The front cradle of a mitre saw holds a guide that rolls ±45°. Datum: roll axis on the arm's end face; x right, y up, z outward.

- End face: 106 wide, from y 0 to -53. Pegs 5 across, 3 high at (±47, -46.5). M4 x 14 screws from behind at (±48, -26) and (±34, -46), entering up to 9.4.
- Guide: rim radius 50, 10 thick, 0.3 end play; hub radius 41.5 in front of it, 11 long. A clamp presses the rim outward with 1,500 N, hardest near y 0 at full roll. Its stops land on your top edge at y 0. The scale on its hub reads against a mark on your front face, 32° from straight down toward -x.
- Index plunger at (0, -47): collar 7.42, stem 5, spring 12 long from z 13. It pulls out 5, its shoulder starting at z 20. A 2 x 10 cross pin at z 28.8 must park it out after a quarter turn.
- Finger lever: x 32 to 52, top at y -60, out to z 53. The thumb needs a rest that stops it after 9.

20,000 yearly.

The rolling seat decides the accuracy, so the piece is die cast in aluminium A380 and its seat and lip are milled together.

It is a block 106 mm wide and 19.5 mm deep, cut off level with the axis so that its top edge meets the guide's stops. The seat has a radius of 50.08 mm, 0.08 mm over the rim, and is 10.3 mm deep. The lip in front has a radius of 42.2 mm. It is cored behind, but solid at its ends, where the clamp presses hardest.

A nose out to 31.5 mm carries the plunger in a 7.5 mm bore, 25 mm deep, which gives the 5 mm pull. The cross pin drops into a slot 3.2 mm wide, or rests on the nose after a quarter turn.

The thumb rest is 21 mm wide and 6 mm thick, with its underside at y -51, 9 mm above the lever. Threads 10.5 mm deep take the screws.

The part in FreeCAD (millimetres):

```python
"""Front cradle."""

import math

import FreeCAD as App
import Part
from FreeCAD import Vector

WALL, DRAFT, CORE_DRAFT = 3, 1.5, 2
TICK_DEPTH = 0.4
ARM_BOTTOM = -53
ARM_FRONT = -221
CRADLE_W = 106
PLATE_SCREWS = [(side * x, y) for side in (-1, 1) for x, y in ((48, -26), (34, -46))]
PEGS = [(-47, -46.5), (47, -46.5)]
PEG_H = 3
PEG_HOLE = 5.1
PAD_X = 42
PAD_END = -274
HOLDER_R = 50
HOLDER_RIM_T = 10
SCALE_ZERO = -32
INDEX_R = 47
PLAY, SEAT_PLAY = 0.3, 0.08  # of the guide: behind it until the clamp takes it up, and round its rim
RIM_STOCK = 0.6  # half of it is left on the cast seat and lip for milling
CRADLE_T, LIP_R, LIP_Z = 19.5, 42.2, HOLDER_RIM_T + PLAY
CRADLE_WALL, CRADLE_THREAD, SCREW_BOSS = 2.5, 10.5, (8, 10)
LIP_CORE_ARC = (7.5, 78)  # the lip is solid at its ends, where the rolled guide presses hardest
NOSE_W, NOSE_H, NOSE_R, NOSE_END, SLOT_W, SLOT_DEPTH = 14, 10, 4.5, 31.5, 3.2, 4.5
REST_Y, REST_T, REST_W, REST_STEP = -48, 6, 21, 1.5
REST_END = ARM_FRONT - PAD_END + 1
PLUNGER_BORE = 7.5
PLUNGER_BORE_END = 25
STEM_HOLE = 5.1
ORIGIN, UP = Vector(0, 0, 0), Vector(0, 0, 1)


def lean(height, angle=DRAFT):
    return height * math.tan(math.radians(angle))


def arc_band(r0, r1, start, end):
    """A sector of a ring, 1 thick, between two angles from -y, counterclockwise."""
    sector = Part.makeCylinder(r1, 1, ORIGIN, UP, end - start).rotated(ORIGIN, UP, start - 90)
    return sector.cut(Part.makeCylinder(r0, 1))


def drilled(d, depth, thread=0, thread_depth=0):
    """A blind hole from z = 0 up, with the drill's point, and a thread or reamed seat at its mouth."""
    points = [(0, 0)]
    if thread:
        points += [(thread / 2, 0), (thread / 2, thread_depth), (d / 2, thread_depth)]
    else:
        points += [(d / 2, 0)]
    points += [(d / 2, depth), (0, depth + 0.3 * d), (0, 0)]
    profile = Part.Face(Part.makePolygon([Vector(x, 0, z) for x, z in points]))
    return profile.revolve(ORIGIN, UP, 360)


def at(points, solid):
    return [solid.translated(Vector(x, y, 0)) for x, y in points]


def block(w, h, t, x, y, z):
    """A box centred on x and y, from z up."""
    return Part.makeBox(w, h, t, Vector(x - w / 2, y - h / 2, z))


def level(shape):
    return shape.CenterOfMass.z


def rounded(prism, radius, where=lambda p: True):
    """An upright prism with its corners rounded, or those of them at the chosen places."""
    edges = [
        e
        for e in prism.Edges
        if abs(e.Vertexes[0].Z - e.Vertexes[-1].Z) > 0.5 and where(e.Vertexes[0].Point)
    ]
    return prism.makeFillet(radius, edges)


def filled(faces):
    """The solid within a closed skin, whose faces are turned outwards."""
    shell = Part.makeShell(faces)
    if shell.Volume < 0:
        shell.reverse()
        shell = Part.makeShell(shell.Faces)
    return Part.makeSolid(shell)


def drafted(prism, height, angle):
    """A solid on the foot of a prism that has no sharp corners, with walls that lean in."""
    foot = min(prism.Faces, key=level)
    walls = []
    for edge in foot.Edges:
        first, last = edge.ParameterRange
        half = (first + last) / 2
        a, middle, b = [edge.valueAt(u) for u in (first, half, last)]
        probe = Part.Vertex(middle + edge.tangentAt(half).cross(UP) * 0.01)
        side = 1 if foot.distToShape(probe)[0] < 1e-6 else -1
        inward = edge.tangentAt(first).cross(UP) * side
        slope = Part.makeLine(a, a + inward * lean(height, angle) + UP * height)
        if isinstance(edge.Curve, (Part.Line, Part.LineSegment)):
            walls.append(slope.extrude(b - a))
        else:
            arc = Part.Arc(a, middle, b).toShape()
            start, end = arc.ParameterRange
            walls.append(slope.revolve(arc.Curve.Center, arc.Curve.Axis, math.degrees(end - start)))
    ends = []
    for pick in (min, max):
        rim = [pick(wall.Edges, key=level) for wall in walls]
        ends.append(Part.Face(Part.Wire(Part.sortEdges(rim)[0])))
    skin = Part.makeCompound(walls + ends)
    skin.sewShape()
    return filled(skin.Faces)


def pockets(prism, depth, angle):
    """The room of a core on the foot of a prism: drafted, with a round at its floor."""
    room = drafted(prism, depth, angle)
    return filled(room.makeFillet(0.5, max(room.Faces, key=level).Edges).Faces)


def cradle_block():
    outline = rounded(block(CRADLE_W, -ARM_BOTTOM, 1, 0, ARM_BOTTOM / 2, 0), 1.5)
    return drafted(outline, CRADLE_T, 1.2)


def thumb_rest():
    height = REST_END - CRADLE_T

    def stepped(p):
        return p.x < PAD_X and p.y > REST_Y

    outline = block(REST_W, REST_T, 1, PAD_X, REST_Y, CRADLE_T)
    outline = rounded(outline, 1, stepped)  # the step takes this corner away
    outline = rounded(outline, 1.5, lambda p: not stepped(p))

    # the step widens upwards, round its inner corner
    corner = Vector(PAD_X - REST_W / 2 + REST_STEP, REST_Y + REST_T / 2 - REST_STEP, CRADLE_T)
    top = corner + UP * height
    flare = Part.Face(Part.makePolygon([corner, top, top + Vector(lean(height, 1), 0, 0), corner]))
    size = 2 * REST_STEP
    step = [
        Part.makeBox(size, size, height, corner - Vector(size, 0, 0)),
        flare.extrude(Vector(0, size, 0)),
        flare.revolve(corner, Vector(0, 0, -1), 90),
        flare.rotated(corner, UP, -90).extrude(Vector(-size, 0, 0)),
    ]

    bar = block(REST_W, 2 * CRADLE_W, REST_END, PAD_X, 0, 0)
    bar = bar.makeFillet(4.5, [e for e in bar.Edges if abs(e.Vertexes[0].Y - e.Vertexes[-1].Y) > 1])
    envelope = block(2 * CRADLE_W, 2 * CRADLE_W, NOSE_END + 2, 0, 0, -1).fuse(bar)
    return drafted(outline, height, 1).cut(step).common(envelope)


def cradle_casting():
    seat, lip = HOLDER_R + SEAT_PLAY - RIM_STOCK / 2, LIP_Z - RIM_STOCK / 2

    # behind the lip
    groove = arc_band(LIP_R + CRADLE_WALL, seat - 0.7, *LIP_CORE_ARC)
    groove = rounded(groove.translated(Vector(0, 0, lip)), 1.5)
    groove_room = pockets(groove, CRADLE_T - WALL - lip, 2 * CORE_DRAFT)

    y0, y1 = ARM_BOTTOM + CRADLE_WALL, PLATE_SCREWS[0][1] - SCREW_BOSS[1] / 2
    corners = block(CRADLE_W - 2 * CRADLE_WALL, y1 - y0, 1, 0, (y0 + y1) / 2, 0).cut(
        [Part.makeCylinder(HOLDER_R + CRADLE_WALL, 1)]
        + at(PLATE_SCREWS[1::2] + PEGS, block(*SCREW_BOSS, 1, 0, 0, 0))
    )
    corner_rooms = [pockets(rounded(corner, 1.3), CRADLE_T - WALL, 2.2) for corner in corners.Solids]

    # mark for the guide's scale
    mark = block(1, 6, TICK_DEPTH, 0, -LIP_R - 4, CRADLE_T - TICK_DEPTH).rotated(ORIGIN, UP, SCALE_ZERO)

    nose_y = -LIP_R - NOSE_H / 2
    nose_outline = block(NOSE_W, NOSE_H, 1, 0, nose_y, CRADLE_T)
    nose_outline = rounded(nose_outline, 1, lambda p: p.y > nose_y)
    nose_outline = rounded(nose_outline, NOSE_R, lambda p: p.y < nose_y)
    nose = drafted(nose_outline, NOSE_END - CRADLE_T, DRAFT)
    slot_floor = SLOT_W / 2 - lean(SLOT_DEPTH, CORE_DRAFT)
    slot = Part.Face(Part.makePolygon([
        Vector(-SLOT_W / 2, 0, NOSE_END),
        Vector(-slot_floor, 0, NOSE_END - SLOT_DEPTH),
        Vector(slot_floor, 0, NOSE_END - SLOT_DEPTH),
        Vector(SLOT_W / 2, 0, NOSE_END),
        Vector(-SLOT_W / 2, 0, NOSE_END),
    ])).extrude(Vector(0, -CRADLE_W, 0))

    lip_h = CRADLE_T - lip
    return (
        cradle_block()
        .cut(Part.makeCone(LIP_R, LIP_R - lean(lip_h, CORE_DRAFT), lip_h, Vector(0, 0, lip)))
        .cut([groove_room, groove_room.mirror(ORIGIN, Vector(1, 0, 0))])
        .cut(corner_rooms)
        .cut(at(PEGS, Part.makeCone(PEG_HOLE / 2 - 0.3, PEG_HOLE / 2 - 0.9, CRADLE_THREAD + 2)))
        .cut(mark)
        .fuse(nose.cut(slot))
        .fuse(thumb_rest())
    )


cradle = (
    cradle_casting()
    .cut(Part.makeCylinder(HOLDER_R + SEAT_PLAY, LIP_Z))  # seat and lip
    .cut(at(PLATE_SCREWS, drilled(3.3, CRADLE_THREAD + 2.5, 4, CRADLE_THREAD)))
    .cut(at(PEGS, drilled(PEG_HOLE, PEG_H + 1)))
    .cut(Part.makeCylinder(PLUNGER_BORE / 2, PLUNGER_BORE_END, Vector(0, -INDEX_R, 0)))
    .cut(Part.makeCylinder(STEM_HOLE / 2, NOSE_END, Vector(0, -INDEX_R, 0)))
    .removeSplitter()
)

result = cradle
Part.show(result)
```
